- This piece joins a rope winch to the rear end of a jib arm.
- Datum: the drum's axis, y up, x across from the jib's middle.
- Winch side, one upright plane: a deck edge from y = -96 to -71 with M8 threads at x = -85, 0 and 85, y = -83.5; the drum housing above it with one M8 thread at (0, -10).
- Arm side, on the opposite face: a neck 80 mm wide from y = -266 to -106, with M8 threads at x = ±26, y = -241 and -136. The neck's Ø40 cable bore at y = -196 must stay open.
- A 5 mm rope crosses at y = -60 and wanders 21 mm to either side.
- Loads: rope pull on the drum of 1,530 N towards the arm, 2,670 N if the hook snags; a winch of about 35 kg, centred some 100 mm behind.
- The two mating planes are 16 mm apart.
- Under the deck, from y = -96.5 down, the winch's sheet cover slides up into place 0.5 mm behind the winch-side plane. Nothing may stand out of that plane there.
- Indoors; 150 a year.

Both neighbours press on flat, parallel faces, so the bracket is a 16 mm aluminium plate, milled in two set-ups. Screws enter from both sides. Their 8 mm heads sink into 8.5 mm counterbores, so those of the neck's screws stay clear of the winch's cover, which passes 0.5 mm behind the plate.

The outline follows the screws: a stem as wide as the neck, wings 200 mm across for the deck's outer threads, and a tongue up to the drum housing. Radii of 45 mm lead the stem into the wings. At the neck's top edge the plate is about 122 mm wide. A snagged rope bends it there with 2,670 N × 46 mm = 123 N m, which gives 24 MPa.

The rope passes a 52 × 13 mm slot and clears its ends by more than 2 mm. The tongue widens to 68 mm round the slot, which leaves 8 mm on each side. A Ø40 hole continues the cable bore.

CAD program (build123d, mm):

```python
"""Winch bracket. Its back lies on z = 0; x runs across the jib and y up from the drum's axis."""

import functools
import math
from build123d import *

CLEAR = {3: 3.4, 4: 4.5, 5: 5.5, 6: 6.6, 8: 9, 10: 11, 12: 13.5, 16: 18, 20: 22}
SPOT = {3: 6.5, 4: 8, 5: 10, 6: 11, 8: 15, 10: 18, 12: 20}
ARM_TOP = 2950
INNER_H = 215
INNER_Z = ARM_TOP - INNER_H
NECK_W = 80
NECK_LOW = 55
NECK_BORE = 40
NECK_BORE_Z = 125
BRACKET_SCREWS = [(y, z) for y in (-26, 26) for z in (80, 185)]
WINCH_Z = 3056
DECK_TOP = -71
DECK_T = 25
DECK_LOW = DECK_TOP - DECK_T
DRUM_PITCH_D = 120
BRACKET_T, WING, TONGUE_W, TONGUE_TOP, WING_R = 16, 100, 40, 10, 45
BRACKET_SLOT, BRACKET_EYE = (52, 13), 68  # the tongue widens round the rope's slot
WINCH_SCREWS = [(-85, DECK_TOP - DECK_T / 2), (0, DECK_TOP - DECK_T / 2), (85, DECK_TOP - DECK_T / 2), (0, -10)]
UP = (0, 0, 1)
DOWN = (0, 0, -1)


def facing(way, points):
    """Places on a face that looks that way: holes run into it, and screws stand on it."""
    return [Plane(origin=p, z_dir=way).location for p in points]


def half_section(points):
    with BuildSketch(Plane.XZ) as section:
        Polygon(*points, align=None)
    return section.sketch


@functools.cache
def hole_shape(points):
    with BuildPart() as hole:
        revolve(half_section([(0, points[0][1]), *points, *([(0, points[-1][1])] if points[-1][0] else [])]), Axis.Z)
    return hole.part


def sink(places, *points):
    with Locations(*places):
        add(hole_shape(points), mode=Mode.SUBTRACT)


def counterbored(places, size, depth, above):
    """The places are where the heads bear."""
    sink(places, (SPOT[size] / 2, above), (SPOT[size] / 2, 0), (CLEAR[size] / 2, 0), (CLEAR[size] / 2, -depth))


def at_points(sketch, points):
    """The corners of a sketch that lie at these points."""
    return [v for v in sketch.vertices() if any(math.hypot(v.X - x, v.Y - y) < 0.01 for x, y in points)]


ARM_UNDER_DRUM = INNER_Z - WINCH_Z
ROPE_EXIT = -DRUM_PITCH_D / 2

low, under, over = ARM_UNDER_DRUM + NECK_LOW, DECK_LOW - 3, DECK_TOP + 3
half = [(NECK_W / 2, low), (NECK_W / 2, under), (WING, under), (WING, over), (BRACKET_EYE / 2, over), (BRACKET_EYE / 2, ROPE_EXIT + 12), (TONGUE_W / 2, ROPE_EXIT + 30),
        (TONGUE_W / 2, TONGUE_TOP)]
with BuildPart() as bracket:
    with BuildSketch() as outline:
        Polygon(*half, *[(-x, y) for x, y in half[::-1]], align=None)
        for corner, radius in zip(half, (8, WING_R, 12, 12, 12, 8, 20, 18)):
            fillet(at_points(outline, [corner, (-corner[0], corner[1])]), radius)
        with Locations((0, ROPE_EXIT)):
            SlotOverall(*BRACKET_SLOT, mode=Mode.SUBTRACT)
        with Locations((0, ARM_UNDER_DRUM + NECK_BORE_Z)):
            Circle(NECK_BORE / 2, mode=Mode.SUBTRACT)
    extrude(amount=BRACKET_T)
    counterbored(facing(UP, [(y, z, BRACKET_T - 8.5) for y, z in WINCH_SCREWS]), 8, BRACKET_T, 8.5)
    counterbored(facing(DOWN, [(y, ARM_UNDER_DRUM + z, 8.5) for y, z in BRACKET_SCREWS]), 8, BRACKET_T, 8.5)

result = bracket.part
```
